A small forming punch in a press tool must be raised 3 mm on demand and held there against the press's blow. An air cylinder moves this part to do so. Datum: the punch's axis and the floor of the slot; y runs toward the cylinder.

- Slot: 25 mm wide and 25 mm high between steel plates, starting at y = -47, with corners of 5 mm radius there, and open at the cylinder's end.
- Punch: flat heel 10 mm wide, then a cone to 20 mm at 2 mm height; a spring presses it down with 30 to 49 N. At rest the heel is about 22 mm above the floor.
- Blow: up to 7 kN, only when raised.
- Cylinder: pulls 30 mm with 1,460 N to raise the punch.
- Its coupler ends in a knob, 16 mm diameter and 6 mm long, on a stalk of 10 mm diameter and 8 mm long. At rest the knob lies from y = 127 to 133. It must not be loaded sideways.
- Oil is supplied from the cylinder's end.
- 4 a year.

The cylinder cannot hold 7 kN, so a flat must carry the blow straight into the floor. I make a sliding bar of O1, milled, hardened to 58 HRC and ground. It is 24.5 mm wide and 24.92 mm high, to slide in the slot.

At rest the punch sits in a valley 3 mm deep. The pull brings a 12 mm ramp and then a 26 mm flat nose under it. After 30 mm the 10 mm heel stands wholly on the flat, with 7 kN / 78.5 mm² = 89 MPa. The ramp's 14 degrees keep the push small against a 49 N spring.

At the tail a T-slot, wire cut through the full height, lets the coupler drop in from above. It leaves the knob 0.5 mm of float at each side, so the rod takes no side load. The walls beside it are 3.75 mm thick. The pull of 1,460 N puts 8 MPa of tension in them, and its offset adds about 45 MPa of bending.

A groove 6 mm wide and 1.5 mm deep leads oil from the tail to the valley.

The model, in build123d:

```python
"""Cam. The origin is in the underside, at the middle of the front end, which at rest lies at y = -44 from the punch's axis.
PUNCH_Y, CAM_Y, COUPLER_Y and CYLINDER_Y count from the press tool's centre line."""

from build123d import *

PLAY = 0.04  # half the bar's clearance in the slot's height
BACKING_T = 25
GUTTER_W = 6
CAM_W = 25
CAM_STROKE = 30
CAM_RISE = 3
CAM_NOSE = 26
CAM_RAMP = 12
CAM_R = 6
CAM_VALLEY = (CAM_NOSE + CAM_RAMP, 60)  # the punch idles here until the cylinder pulls the nose under it
PUNCH_Y = 250
CAM_Y, CAM_L, CAM_H = PUNCH_Y - CAM_VALLEY[0] - 6, 184, BACKING_T - 2 * PLAY
CYLINDER_Y = 455
ROD_OUT = 8
NUT_H = 6
COUPLER_L = 20
STALK_D = 10
STALK_L = 8
KNOB_D = 16
KNOB_L = 6
COUPLER_Y = CYLINDER_Y - CAM_STROKE - ROD_OUT - NUT_H
FLOAT, END_PLAY, KNOB_Y = 0.5, 0.1, COUPLER_Y - COUPLER_L - STALK_L - CAM_Y
T_FLANK = [(KNOB_D / 2 + FLOAT, KNOB_Y - KNOB_L - END_PLAY), *[(d / 2 + FLOAT, KNOB_Y + END_PLAY) for d in (KNOB_D, STALK_D)],
           (STALK_D / 2 + FLOAT, CAM_L + 2)]
T_SLOT = T_FLANK + [(-x, y) for x, y in reversed(T_FLANK)]


def cam_outline():
    with BuildSketch() as outline:
        Rectangle(CAM_W - 0.5, CAM_L, align=(Align.CENTER, Align.MIN))
        fillet(outline.vertices().group_by(Axis.Y)[0], CAM_R)
    return outline.sketch


low = CAM_H - CAM_RISE
with BuildPart() as piece:
    extrude(cam_outline(), CAM_H)
    with BuildSketch(Plane.YZ):
        Polygon((CAM_NOSE, CAM_H), (CAM_VALLEY[0], low), (CAM_VALLEY[1], low), (CAM_VALLEY[1], CAM_H), align=None)
    extrude(amount=CAM_W, both=True, mode=Mode.SUBTRACT)
    with Locations((0, CAM_VALLEY[0], CAM_H)):  # oil groove from the tail to the ramp
        Box(GUTTER_W, CAM_L, CAM_RISE / 2, align=(Align.CENTER, Align.MIN, Align.MAX), mode=Mode.SUBTRACT)
    with BuildSketch():
        Polygon(*T_SLOT, align=None)
    extrude(amount=CAM_H, mode=Mode.SUBTRACT)

result = piece.part
```
